One conductor joins an RF input to two vacuum capacitors, 62 mm across and 90 long, that lie side by side. Origin: centre of the tune capacitor's flange face. In mm, u runs left along its axis, v to the rear, w up.

- Tune flange: eight M4 threads on a 52 circle, four taking insulator studs. A 24 mm housing passes its centre. An earthed wall stands at u -16.5; its foot turns out under the flange as far as u 3.5, with its top at w -40.
- Load capacitor: axis at v 92, w 0. Its fixed end, at u 90, has a central M6 thread. Its other end is earthed.
- Input rod: M4 thread at u 7.5, w 64.5, its end facing rearward at v -27.
- Up to 39 A rms at 13.56 MHz; 548 V peak in match, 1.1 kV at full reflection. The tune capacitor's far end reaches 4.6 kV peak.
- Keep 8 mm of air to other potentials.
- Fan-cooled air; 300 a year.

The three connections face three ways, and a joint between them would add resistance at 39 A. So the strap is one piece of 1.5 mm copper, laser-cut, bent and silvered.

A 64 mm disc lies on the tune flange and spreads the current over its face. It has a 25 mm hole for the housing and eight 4.5 mm holes. It stays 15 mm from the earthed wall's face and 8 mm above its foot.

From the disc, a 25 mm wide arm rises to the input rod and bends to meet its end. A second runs between the capacitors, which are 30 mm apart, and turns over the load capacitor's end. I set that arm off centre: 8 mm from the load capacitor and 20.5 mm from the tune capacitor, whose far end carries the kilovolts.

The free ends have 8 mm corner radii, since sharp corners concentrate the field. The rising arm's top rear corner stays square: it is 15 mm from the wall, where 1.1 kV makes 73 V/mm on average, and air stands about 3 kV/mm. The edges are tumbled before plating.

The part in CadQuery (millimetres):

```python
"""Left input strap, drawn as the right one and then mirrored.

The origin is not the brief's: the centre of the tune capacitor's flange face is at (-148.5, -77, 44).
u runs along -X, v along Y and w along Z.
"""

import math

import cadquery as cq

DEPTH = 292
SHEET = 2
BACK = DEPTH / 2
CLEAR = {2: 2.4, 2.5: 2.9, 3: 3.4, 4: 4.5, 5: 5.5, 6: 6.6}
TUNNEL_X = 130
INPUT_X, INPUT_Z = 156, 108.5
JACK_TAIL = 7
INPUT_ROD_LENGTH = 35
DRIVE_Z = 44
LOAD_Y = 15
TUNE_Y = -77
CAP_D = 62
CAP_LENGTH = 90
CAP_PCD = 52
MOUNT = 15
EARTH_RING_BORE = 25
STRAP = 1.5
STRAP_WIDTH = 25
LINK_Y = -24
EARTH_RING = MOUNT + STRAP
CAP_X = TUNNEL_X + SHEET + EARTH_RING
INPUT_STRAP_Y = JACK_TAIL + INPUT_ROD_LENGTH - BACK
X, Y = cq.Vector(1, 0, 0), cq.Vector(0, 1, 0)


def flange(start, out, up, length, t=STRAP, width=STRAP_WIDTH):
    """A square bend of inside radius t and its leg; start is where the sheet's outer face ends, at mid-width."""
    s = math.sqrt(0.5)
    return (
        cq.Workplane(cq.Plane(start, out, out.cross(up)))
        .moveTo(0, 0)
        .threePointArc((2 * t * s, 2 * t * (1 - s)), (2 * t, 2 * t))
        .lineTo(2 * t, length)
        .lineTo(t, length)
        .lineTo(t, 2 * t)
        .threePointArc((t * s, t * (2 - s)), (0, t))
        .close()
        .extrude(width / 2, both=True)
    )


def make_right_input_strap():
    """From the input rod to the tune capacitor's flange, then between the capacitors to the load capacitor's fixed end."""
    near, far, half, bend = CAP_X - STRAP, CAP_X + CAP_LENGTH, STRAP_WIDTH / 2, 2 * STRAP
    y = INPUT_STRAP_Y + bend

    strap = cq.Workplane("YZ", origin=(near, TUNE_Y, DRIVE_Z)).circle(CAP_D / 2 + 1).extrude(STRAP)
    link = (
        cq.Workplane("XY")
        .box(STRAP, LINK_Y - bend - TUNE_Y, STRAP_WIDTH, centered=(False, False, True))
        .translate((near, TUNE_Y, DRIVE_Z))
    )
    riser = (
        cq.Workplane("XY")
        .box(STRAP, STRAP_WIDTH, INPUT_Z + half - DRIVE_Z, centered=False)
        .translate((near, y, DRIVE_Z))
    )
    strap = strap.union(link).union(riser)

    input_leg = flange((near, y, INPUT_Z), -Y, X, INPUT_X + 9 - near).edges("|Y and >X").fillet(8)
    link_leg = flange((near, LINK_Y - bend, DRIVE_Z), Y, X, CAP_LENGTH)
    load_leg = (
        flange((far - STRAP, LINK_Y - STRAP, DRIVE_Z), X, Y, LOAD_Y + half - LINK_Y)
        .edges("|X and >Y")
        .fillet(8)
    )
    strap = strap.union(input_leg).union(link_leg).union(load_leg)

    tune_holes = (
        cq.Workplane("YZ", origin=(near, TUNE_Y, DRIVE_Z))
        .circle(EARTH_RING_BORE / 2)
        .polarArray(CAP_PCD / 2, 0, 360, 8)
        .circle(CLEAR[4] / 2)
        .extrude(STRAP)
    )
    input_hole = (
        cq.Workplane("XZ", origin=(INPUT_X, INPUT_STRAP_Y, INPUT_Z)).circle(CLEAR[4] / 2).extrude(-bend)
    )
    load_hole = cq.Workplane("YZ", origin=(far, LOAD_Y, DRIVE_Z)).circle(CLEAR[6] / 2).extrude(STRAP)
    return strap.cut(tune_holes).cut(input_hole).cut(load_hole)


result = make_right_input_strap().mirror("YZ")
```
